- One floor plate of a walkway beside a machine. A cable drag chain lies and rolls on it, and its cables come up through it.
- Datum: inner edge of the inner beam, and the middle of the left joist.
- Frame below: two lengthwise beams 63.5 wide, centres 32 and 758 from the inner edge. Joists, also 63.5 wide, at 0 and 1,450. All tops are level and may be tapped.
- A rail stands on the outer beam; its near side is 748 from the inner edge. Like plates follow at both ends.
- Chain: 234 wide, centred 180 from the inner edge, ending 490 from the left joist. Cables and hoses in a 200 wide band rise at about 865 and bend toward it. A tie rail between the two is welded on.
- Load: a person, 1,500 N.
- Six a year.

A drag chain rattles and wears on chequer plate, so this one is smooth: 4.76 mm S235, laser cut, painted after the tie rail is welded on. Smooth paint is slippery once oil gets on it, so it has grit in it where people tread: from 310 to 746 from the inner edge over the whole length, and everywhere right of the opening, except under the hood. The chain reaches only to 297, so it never rubs on the grit.

It is 1,444 long, which leaves 6 mm at each seam, and 746 wide, up to 2 mm from the rail. It rests on all four sides. Across the short span of 663 a person gives about 1,500 x 663 / 4 = 249 N m. Spread over an equal width, that is some 100 MPa; between the opening and the right joist, where only about 420 is left, some 160. It will sag up to about 10 mm underfoot, which I accept for a plate that two men can lift.

The opening is 270 x 220 with 20 radii: 10 mm wider than the cable band on each side, and long enough for the hoses to come up on a slant. It starts just clear of the inner beam, so the narrow strip beside it lies on steel. Two countersunk M6 screws in opposite corners hold the plate flush.

The cables fill only part of the opening, and a foot could go through the rest. So I ask the walkway's designer for a hood over it, folded from the same plate, 240 wide, 290 long and 100 high inside, open only toward the tie rail, and with grit on its top. Nobody may walk here before it is on. It reaches 10 beyond the opening all round, and has 30 wide flanges at its right end and on its outer side; on the inner side, screws would meet the beam. Three countersunk M6 x 16 screws hold it, in threads in this plate: two 1,032 from the left joist, at 100 and 260 from the inner edge, and one 760 from the left joist, at 322.

A U-shaped strip of oil-proof rubber, some 950 long, goes on the opening's edge after painting, so that it can't chafe the hoses. Its legs are 5 deep, since the inner beam is only 6 away. Legs that short don't grip, so it is glued on.

Left loose, the chain's fixed end would slide about and pull at the cables. Two M8 x 16 cap screws hold it from below, through 9 mm holes 460 from the left joist, and 71.5 and 288.5 from the inner edge. The inner beam leaves no room for washers, or for a spanner on hex heads; the 13 mm cap heads clear it by 1.5. That is the pattern of the screws at the chain's other end. I ask the chain's designer for the same M8 threads at this end, 12 deep, of which the screws use 11.

CAD program (CadQuery, mm):

```python
"""Chain deck plate.

The origin is in the middle of its top face: 725 from the middle of the left joist, and 373 from the inner edge of the inner beam.
DECK_X, DECK_IN, DECK_OUT, DECK_OPENING, CHAIN_END, LEAF_Y and the y of X_CHAIN_AT are machine coordinates, in which the brief's datum lies at x = -3250, y = 1100.
"""

import cadquery as cq

CLEAR = {4: 4.5, 5: 5.5, 6: 6.6, 8: 9, 10: 11, 12: 13.5, 16: 17.5, 20: 22, 24: 26, 30: 33}  # ISO 273
PLATE_5 = 4.76
X_CHAIN = (56, 200, 84, 234, 200, 91)
X_CHAIN_AT = (-1720, 1280)
LEAF_Y = 1858  # middle of the outer beam and its rail
DECK_IN, DECK_PLATE, DECK_PLATES = 1100, 1450, 5
DECK_X = [2550 - DECK_PLATE * k for k in range(DECK_PLATES + 1)]  # the seams
DECK_OUT = LEAF_Y - 12
DECK_SCREW = (DECK_PLATE / 2 - 18, 250)  # from a plate's middle
CHAIN_PLATE = 3
DECK_OPENING = (-2520, -2250)
CHAIN_END = -2760  # the chain's fixed end
M6_CORE = 5  # drilled for an M6 thread

CHAIN_PLATE_AT = (DECK_X[CHAIN_PLATE] - DECK_PLATE / 2, (DECK_IN + DECK_OUT) / 2)
DECK_SCREWS = [(-DECK_SCREW[0], -DECK_SCREW[1]), DECK_SCREW]
CHAIN_SCREWS = [(CHAIN_END - 30 - CHAIN_PLATE_AT[0], X_CHAIN_AT[1] + y - CHAIN_PLATE_AT[1]) for y in (-108.5, 108.5)]
# For the hood over the opening, seen from the opening's middle; none on the inner side, where the beam is
HOOD_SCREWS = [(sum(DECK_OPENING) / 2 + x - CHAIN_PLATE_AT[0], X_CHAIN_AT[1] + y - CHAIN_PLATE_AT[1]) for x, y in ((167, -80), (167, 80), (-105, 142))]


def make_runout_plate():
    return (  # smooth, for the drag chain to roll out on
        cq.Workplane("XY")
        .rect(DECK_PLATE - 6, DECK_OUT - DECK_IN)
        .extrude(-PLATE_5)
        .pushPoints(DECK_SCREWS)
        .cskHole(CLEAR[6], 2 * 1.12 * 6, 90)
    )


opening = (
    cq.Workplane("XY")
    .center(sum(DECK_OPENING) / 2 - CHAIN_PLATE_AT[0], X_CHAIN_AT[1] - CHAIN_PLATE_AT[1])
    .rect(DECK_OPENING[1] - DECK_OPENING[0], X_CHAIN[1] + 20)
    .extrude(-PLATE_5)
    .edges("|Z")
    .fillet(20)
)

# The paint has grit in it beyond y = -63, and right of the opening
result = (
    make_runout_plate()
    .cut(opening)
    .pushPoints(CHAIN_SCREWS)
    .hole(CLEAR[8])
    .pushPoints(HOOD_SCREWS)
    .hole(M6_CORE)
)
```
